- Closes the underside of a micro servo, keeps its circuit board in place and lets the lead out.
- Datum: body centre at the seam, x towards the motor, z up. The body above is 22.5 x 11.5 mm; up to 7 mm is free below the seam.
- The case above has side lips 0.6 deep, outer faces 10.6 apart, x -8.4 to 4.2, and an end lip 5.0 wide with its outer face at x 10.4.
- Board 18 x 9 x 0.8, centred at x 0.6, its two +x corners cut off 2.0 x 45°, underside z -3.2; soldered pins reach z -4.0.
- Above the board, two case legs at x -0.2, y ±4.4 end on its upper face, z -2.4. The motor's brush cap, a 9.4 round about x 5.35 with flats at x 1.65 and 9.05, reaches down to z -1.5.
- Flat lead 3.6 x 1.2 leaves at the -x end, under a case tongue 3.7 wide: x -10.75 to -9.85, down to z -1.4, edges rounded 0.3. A tug must not reach the solder.
- The servo drops through a 23 x 12 mm cut-out with its lead attached.
- Four screws from below at x ±9.9, y ±4.4: shank 1.2, head 2.0 x 1.0.
- -20 to 60 °C, unsealed. 100,000 a year.

The lead decides this shape. It has to fold flat against the end while the servo passes the cut-out, so a channel 4 mm wide and about 1.8 mm deep runs down the full height. The top of its back wall is a rounded sill. It stands 1.0 mm from the tongue's edge, so a 1.2 mm lead is squeezed by 0.2 mm.

The cover is a 5.5 mm deep tray, injection moulded in PA6-GF30, with a 0.8 mm floor and 0.5 degrees of draft. Six small ledges end 0.25 mm under the board: they trap it without bending it when the screws close. The floor stays 0.7 mm below the soldered pins.

Rebates take the side lips with 0.05 mm a side. They leave only 0.4 mm of outer wall there, which the body width dictates. Corner recesses 0.7 mm deep take most of each screw head; 0.3 mm stands proud.

The model, in CadQuery:

```python
"""Bottom cover, open side up. z = 0 is its underside, so the brief's seam lies at z = 5.5.

TONGUE_EDGE and SILL_EDGE count their heights from the screw heads, BASE below the underside.
"""

import math
import cadquery as cq

LENGTH, WIDTH, CORNER_R = 22.5, 11.5, 1.0
DRAFT = 0.5
WALL = 0.8
BOTTOM_H = 5.5
EDGE_R = 0.3
BASE_CHAMFER = 0.5
CHANNEL_W, CHANNEL_DEPTH, CHANNEL_R = 4.0, 1.9, 0.5
TONGUE_H = 1.4
SILL_DRAFT, CLAMP_R, LEAD_SQUEEZE = 3, 0.3, 0.2  # the lead is gripped between the tongue and the top of the channel's back wall
SCREW_X, SCREW_Y = 9.9, 4.4
HEAD_H = 1.0
HEAD_SEAT = 0.7
HEAD_RECESS_R = 1.25
SCREW_HOLE_D = 1.3
SCREW_BOSS_R = 1.45
BREAK = 0.1
LOWER_FIT = 0.05
ROOM_W, ROOM_END_X = WIDTH - 2 * WALL, LENGTH / 2 - WALL
LOWER_LIP_H = 0.6
LOWER_LIP_T = 0.35
LOWER_LIP_L = 12.6
LOWER_LIP_X = -2.1
CABLE_WALL = 1.4
NOTCH_W = 3.9
LEG_X = -0.2
LEG_T = 0.8
LEDGE_XS, LEDGE_Y, BOARD_PLAY = (-7.0, LEG_X, 6.5), 4.05, 0.25
BOARD_T = 0.8
BOARD_Z = 2.3
CORE_D = 1.2
BASE = HEAD_H - HEAD_SEAT
LOWER_SEAM = BASE + BOTTOM_H
SCREW_SPOTS = [(i * SCREW_X, j * SCREW_Y) for i in (-1, 1) for j in (-1, 1)]


def lean(height, draft=DRAFT):
    """How far a drafted face leans over that height."""
    return height * math.tan(math.radians(draft))


TONGUE_EDGE = cq.Vector(CABLE_WALL - LENGTH / 2 - CLAMP_R, 0, LOWER_SEAM - TONGUE_H + CLAMP_R)
SILL_X = CHANNEL_DEPTH - LENGTH / 2 - lean(BOARD_Z + BOARD_T, SILL_DRAFT) + CLAMP_R
SILL_EDGE = cq.Vector(SILL_X, 0, TONGUE_EDGE.z - math.sqrt((CORE_D - LEAD_SQUEEZE + 2 * CLAMP_R) ** 2 - (SILL_X - TONGUE_EDGE.x) ** 2))


def rounded_rect(length, width, radius):
    return cq.Sketch().rect(length, width).vertices().fillet(radius)


def bottom_cover_skin():
    """The bottom cover's outside, with its lead channel and screw recesses."""
    channel_x = CHANNEL_DEPTH - LENGTH / 2
    skin = (
        cq.Workplane("XY", origin=(0, 0, BOTTOM_H))
        .placeSketch(rounded_rect(LENGTH, WIDTH, CORNER_R))
        .extrude(-BOTTOM_H, taper=DRAFT)
        .faces("<Z")
        .edges()
        .chamfer(BASE_CHAMFER)
    )
    channel = (
        cq.Workplane("XY", origin=(channel_x - 1.5 * CHANNEL_DEPTH, 0, 0))
        .placeSketch(rounded_rect(3 * CHANNEL_DEPTH, CHANNEL_W + lean(BOTTOM_H), CHANNEL_R))
        .extrude(BOTTOM_H, taper=DRAFT)
    )
    # the channel's back wall leans, so that the mould shuts on it above the sill
    back_wall = (
        cq.Workplane("XZ")
        .polyline([(channel_x, 0), (0, 0), (0, BOTTOM_H), (channel_x - lean(BOTTOM_H, SILL_DRAFT), BOTTOM_H)])
        .close()
        .extrude(CHANNEL_W / 2 + BREAK, both=True)
    )
    recesses = (
        cq.Workplane("XY")
        .rarray(2 * (SCREW_X + HEAD_RECESS_R), 2 * (SCREW_Y + HEAD_RECESS_R), 2, 2)
        .rect(4 * HEAD_RECESS_R, 4 * HEAD_RECESS_R)
        .extrude(HEAD_SEAT)
        .edges("|Z")
        .fillet(HEAD_RECESS_R)
    )
    return skin.cut(channel).union(back_wall).cut(recesses)


back_x = -LENGTH / 2 + CHANNEL_DEPTH + WALL - lean(BOTTOM_H)

# room for the board and the motor's brush cap
boss_x, boss_y = SCREW_X - SCREW_BOSS_R, SCREW_Y - SCREW_BOSS_R
room = (
    cq.Workplane("XY", origin=(0, 0, BOTTOM_H))
    .moveTo(back_x, -ROOM_W / 2)
    .lineTo(boss_x, -ROOM_W / 2)
    .lineTo(boss_x, -SCREW_Y)
    .tangentArcPoint((SCREW_X, -boss_y), relative=False)
    .lineTo(ROOM_END_X, -boss_y)
    .lineTo(ROOM_END_X, boss_y)
    .lineTo(SCREW_X, boss_y)
    .tangentArcPoint((boss_x, SCREW_Y), relative=False)
    .lineTo(boss_x, ROOM_W / 2)
    .lineTo(back_x, ROOM_W / 2)
    .close()
    .extrude(WALL - BOTTOM_H, taper=DRAFT)
)
cover = (
    bottom_cover_skin()
    .cut(room)
    .edges(cq.selectors.BoxSelector((-LENGTH, -WIDTH, WALL - 0.05), (LENGTH, WIDTH, WALL + 0.05), boundingbox=True))
    .fillet(EDGE_R)
)

# rebates for the middle case's lips
rebates = cq.Workplane("XY", origin=(LOWER_LIP_X, 0, BOTTOM_H - LOWER_LIP_H - BREAK)).box(
    LOWER_LIP_L + 2 * LOWER_FIT,
    ROOM_W + 2 * (LOWER_LIP_T + LOWER_FIT),
    LOWER_LIP_H + BREAK,
    centered=(True, True, False),
)
cover = cover.cut(rebates)

# notch for the lead, down to the sill's rounded edge
sill_z = SILL_EDGE.z - BASE
notch = (
    cq.Workplane("XZ")
    .moveTo(back_x - CHANNEL_DEPTH, sill_z)
    .lineTo(SILL_X - CLAMP_R, sill_z)
    .threePointArc(
        (SILL_X - CLAMP_R * math.sqrt(0.5), sill_z + CLAMP_R * math.sqrt(0.5)),
        (SILL_X, sill_z + CLAMP_R),
    )
    .lineTo(back_x + CHANNEL_DEPTH, sill_z + CLAMP_R)
    .lineTo(back_x + CHANNEL_DEPTH, sill_z + BOTTOM_H)
    .lineTo(back_x - CHANNEL_DEPTH, sill_z + BOTTOM_H)
    .close()
    .extrude(NOTCH_W / 2, both=True)
)
cover = cover.cut(notch)

# ledges under the board
ledges = (
    cq.Workplane("XY", origin=(0, 0, WALL))
    .pushPoints([(x, j * (LEDGE_Y + ROOM_W / 2) / 2) for x in LEDGE_XS for j in (-1, 1)])
    .box(LEG_T, ROOM_W / 2 - LEDGE_Y, BOARD_Z - BOARD_PLAY - WALL, centered=(True, True, False))
)
cover = cover.union(ledges)

screw_holes = cq.Workplane("XY").pushPoints(SCREW_SPOTS).circle(SCREW_HOLE_D / 2).extrude(BOTTOM_H)
cover = cover.cut(screw_holes)

result = cover
```
